An electric ram that lifts a mower's deck is anchored to the frame by its rear eye. Design the pin for that joint.

The eye is 39 mm wide with a 10 mm bore. It sits between two 4 mm steel lugs with 10.2 mm holes, whose outer faces are 48 mm apart. The pin goes in from outside the machine, through a window in the side plate. The nearest edge of the window is about 15 mm from the pin's axis.

The ram pushes with 1.5 kN; allow 2 kN for bumps. It swings by less than 2 degrees as the deck rises. A dealer must be able to take the pin out with hand tools after some seasons in wet grass. 800 a year.

Bending decides the strength, because the eye is wide. With 1 kN at each lug, the moment is 1,000 × (22 − 9.75) = 12.3 N m. A 9.9 mm pin then sees 129 MPa, which C45 carries easily.

It is turned from bar in one piece and zinc-plated. The 9.9 mm diameter slips into the 10 mm eye; a swing of under 2 degrees needs no bearing.

The head is 16 mm wide and 3 mm high. It bears on the outer lug and passes the window with room to spare. The grip is 48.3 mm, 0.3 more than the lugs measure. Behind it an 8 mm groove takes a standard E-clip, which comes off with a screwdriver. The pin runs on 4 mm past the clip, with a chamfer that finds the holes.

The model, in CadQuery:

```python
"""Actuator pin."""

import cadquery as cq

HALF, SIDE_T = 454, 6
INNER = HALF - SIDE_T
ACTUATOR_Y = 424
END_PLAY = 0.3
E_CLIP = {16: (12, 23, 1.3), 10: (8, 16, 1)}  # DIN 6799 groove, outside and thickness for each pin
ACTUATOR_PIN = (10, 2 * (INNER - ACTUATOR_Y) + END_PLAY, 16, 3)
PIN_PLAY, PIN_END = 0.1, 4


def turned(profile):
    """The half section of a round piece: radius and height."""
    return cq.Workplane("XZ").polyline(profile).close().revolve(360, (0, 0, 0), (0, 1, 0))


def pin(d, grip, head, height):
    """A clevis pin, with its head above z = 0 and a groove for a DIN 6799 clip."""
    (root, _, clip), r = E_CLIP[d], (d - PIN_PLAY) / 2
    end = -grip - clip - PIN_END
    return turned([(0, end), (r - 0.8, end), (r, end + 0.8), (r, -grip - clip - 0.05), (root / 2, -grip - clip - 0.05), (root / 2, -grip), (r, -grip), (r, 0),
                   (head / 2, 0), (head / 2, height - 0.8), (head / 2 - 0.8, height), (0, height)])


result = pin(*ACTUATOR_PIN)
```
